In a robot's elbow a motor drives a long pinion shaft, and the shaft's far end needs support. Your part holds that bearing in line with the motor. Zero is the inner face of the cover that the motor is bolted to; count forward. The cover is 16 mm thick with a 50 mm bore right through, and the motor's own pilot fills the outer 3 mm of it. A cast wall has another 50 mm bore, from 148 to 158 mm. Beyond the wall is a room full of grease; between wall and cover is a dry room with cables. The ball bearing is 25 × 37 × 7 mm, pressed on the shaft, with its front face at 158 mm, and it must be free to float 1 mm backward. A 25 × 35 × 7 mm lip seal goes behind it. The shaft is at most 25 mm thick up to there. Radial load stays under 200 N. The cover comes off with motor, shaft and your part together. 300 a year.

Motor and bearing line up best if one part locates in the motor's own bore, so I make a tube that spans the dry room. The load is small, and 6061 tube turned in two clampings is stiff enough with a 9 mm wall.

The rear spigot is 50.09 mm, pressed 12 mm into the cover up to a 55 mm shoulder; that leaves 1 mm before the motor's pilot. The nose is 49.96 mm, so it slides out of the cast wall with the cover. An O-ring groove in the nose, 47 mm at its floor, keeps the grease from passing outside.

Inside, the bearing seat is 37.02 mm and 8 mm deep for a 7 mm bearing, which gives the float. The seal has its own 35 mm seat behind it. The remaining bore is 32 mm and clears the shaft by at least 3.4 mm all round.

The model, in CadQuery:

```python
"""J4 bearing tube. z counts forward; the cover's inner face, zero in the brief, lies at z = -40."""

import cadquery as cq

LEAD_IN = 0.5  # chamfer of seats
FIT = 0.04  # a located spigot or shaft is this much under its bore
SLIDE = 0.02
CORD_GROOVE = 2.7
CORD_DEPTH = 1.5
WRIST_MOTOR_PILOT = 50


def spigot(bore):
    """The radius of what a bore locates."""
    return (bore - FIT) / 2


BEARING_6805 = (25, 37, 7)
PINION_SEAL = (25, 35, 7)
FLOAT = 1  # room behind the outer ring of a bearing that floats
ELBOW_REAR = 40
GEAR_WALL = (110, 118)
TUBE_NOSE = 50
REAR_COVER = 16
J4_MOTOR_SEAT = ELBOW_REAR + REAR_COVER
J4_BEARING = GEAR_WALL[1] - BEARING_6805[2]
J4_SEAL = J4_BEARING - FLOAT - PINION_SEAL[2] - 1
J4_TUBE_SPIGOT = WRIST_MOTOR_PILOT / 2 + 0.045  # pressed into the bore that also locates the motor
J4_TUBE_SEAT = (BEARING_6805[1] + SLIDE) / 2
J4_TUBE_CORD = GEAR_WALL[0] + 3
J4_TUBE_GROOVE = (TUBE_NOSE - 2 * CORD_DEPTH, J4_TUBE_CORD - CORD_GROOVE / 2, J4_TUBE_CORD + CORD_GROOVE / 2)  # diameter, from, to
J4_TUBE_PROFILE = [
    (16, -J4_MOTOR_SEAT + 4),
    (24.5, -J4_MOTOR_SEAT + 4),
    (J4_TUBE_SPIGOT, -J4_MOTOR_SEAT + 5.5),
    (J4_TUBE_SPIGOT, -ELBOW_REAR),
    (27.5, -ELBOW_REAR),
    (27.5, -ELBOW_REAR + 6),
    (spigot(TUBE_NOSE), -ELBOW_REAR + 11),
    (spigot(TUBE_NOSE), GEAR_WALL[1] - 2),
    (TUBE_NOSE / 2 - 1, GEAR_WALL[1]),
    (J4_TUBE_SEAT + LEAD_IN, GEAR_WALL[1]),
    (J4_TUBE_SEAT, GEAR_WALL[1] - LEAD_IN),
    (J4_TUBE_SEAT, J4_BEARING - FLOAT),
    (PINION_SEAL[1] / 2 + 0.3, J4_BEARING - FLOAT),
    (PINION_SEAL[1] / 2, J4_BEARING - FLOAT - 0.8),
    (PINION_SEAL[1] / 2, J4_SEAL),
    (16, J4_SEAL),
]

d, z0, z1 = J4_TUBE_GROOVE
tube = cq.Workplane("XZ").polyline(J4_TUBE_PROFILE).close().revolve(360, (0, 0), (0, 1))
groove = cq.Workplane("XY", origin=(0, 0, z0)).circle(TUBE_NOSE).circle(d / 2).extrude(z1 - z0)

result = tube.cut(groove)
```
